Hard, smooth fingertips on a prosthetic hand let small objects slip at a pinch of 15 N, so three of them need a soft cover that the wearer can replace. Measured back from its very end, the tip is 12.4 mm wide and 10 mm high at 4 mm, 15 by 12.7 mm at 8 mm, 16.4 by 14.3 mm at 15 mm, and 17.2 by 15.3 mm at 24 mm, where the cover must end; its pad is flat. It meets rain, sweat and daily rubbing, and 90 are needed a year.

A replaceable cover that stays on without adhesive has to be elastic, so this is a thimble pressed in silicone, which also stands sweat.

The inside follows the fingertip but is moulded 0.5 mm smaller at the back and sides; it just meets the flat pad. At the mouth that stretches it by about 6 %, enough to grip the tip while it can still be pulled off. The outside is drawn 0.8 mm larger than the tip, so the wall as moulded is 1.3 mm over most of its length.

The end is closed and rounded like the tip. The shape widens steadily toward its open mouth, so the mould's core draws straight out.

The model, in CadQuery:

```python
"""Finger grip."""

import math
import cadquery as cq

FINGER_END = [(24, -8.6, 8.6, -8, 7.8, 2.4), (15, -8.2, 8.2, -8, 6.8, 2.4), (8, -7.5, 7.5, -7.7, 5.2, 2.3),
              (4, -6.2, 6.2, -6.7, 3.3, 2.2), (1.4, -4.1, 4.1, -5.1, 1.1, 2), (0, -0.9, 0.9, -2.9, -1.5, 2)]  # x back from the end
GRIP_WALL, GRIP_STRETCH = 0.8, 0.5  # a grip stands so far off its tip, and is moulded so much smaller inside


def polar(r, angle):
    return r * math.cos(math.radians(angle)), r * math.sin(math.radians(angle))


def eased(rows, count):
    """Rows at even steps, on curves that pass through the given ones and never overshoot them."""
    steps = [math.hypot(b[0] - a[0], max(abs(v - u) for u, v in zip(a[1:5], b[1:5]))) for a, b in zip(rows, rows[1:])]
    rates = [[(v - u) / h for u, v in zip(a, b)] for a, b, h in zip(rows, rows[1:], steps)]
    slopes = [rates[0], *([2 * p * q / (p + q) if p * q > 0 else 0 for p, q in zip(a, b)] for a, b in zip(rates, rates[1:])), rates[-1]]
    out = []
    for i in range(count):
        s, k = i * sum(steps) / (count - 1), 0
        while k < len(steps) - 1 and s > steps[k]:
            s, k = s - steps[k], k + 1
        t, h = s / steps[k], steps[k]
        out.append([(1 + 2 * t) * (1 - t) ** 2 * a + t * (1 - t) ** 2 * h * p + t * t * (3 - 2 * t) * b + t * t * (t - 1) * h * q
                    for a, b, p, q in zip(rows[k], rows[k + 1], slopes[k], slopes[k + 1])])
    return out


def section(count, x, y0, y1, z0, z1, n):
    """A superellipse across X, through so many points."""
    points = []
    for k in range(count):
        c, s = polar(1, 360 * k / count)
        r = (abs(c) ** n + abs(s) ** n) ** (-1 / n)
        points.append(cq.Vector(x, (y0 + y1) / 2 + r * c * (y1 - y0) / 2, (z0 + z1) / 2 + r * s * (z1 - z0) / 2))
    half, step = count // 2, math.pi * (z1 - z0) / count
    sides = [(points[:half + 1], cq.Vector(0, 0, step)), (points[half:] + points[:1], cq.Vector(0, 0, -step))]
    return cq.Wire.assembleEdges([
        cq.Edge.makeSpline(side, tangents=[up, up * -1], parameters=list(range(half + 1)), scale=False)
        for side, up in sides
    ])


def skin(rows, stations=20, points=20):
    """A sculpted solid."""
    return cq.Solid.makeLoft([section(points, *row) for row in eased(rows, stations)])


def end_rows(grow=0):
    """The last 24 mm of a tip, from its very end; grown for the grip."""
    return [(-x + grow * max(1 - x / 8, 0), y0 - g, y1 + g, z0 - g, z1 + g, n)
            for x, y0, y1, z0, z1, n in FINGER_END for g in [grow * min(0.2 + x / 4, 1)]]


def thimble_skins():
    """Outside and inside of a grip; the inside runs on past its mouth."""
    mouth, *rest = end_rows(-GRIP_STRETCH)
    return skin(end_rows(GRIP_WALL)), skin([(mouth[0] - 2, *mouth[1:]), mouth, *rest])


outside, inside = thimble_skins()
result = cq.Workplane(obj=outside).cut(cq.Workplane(obj=inside))
```
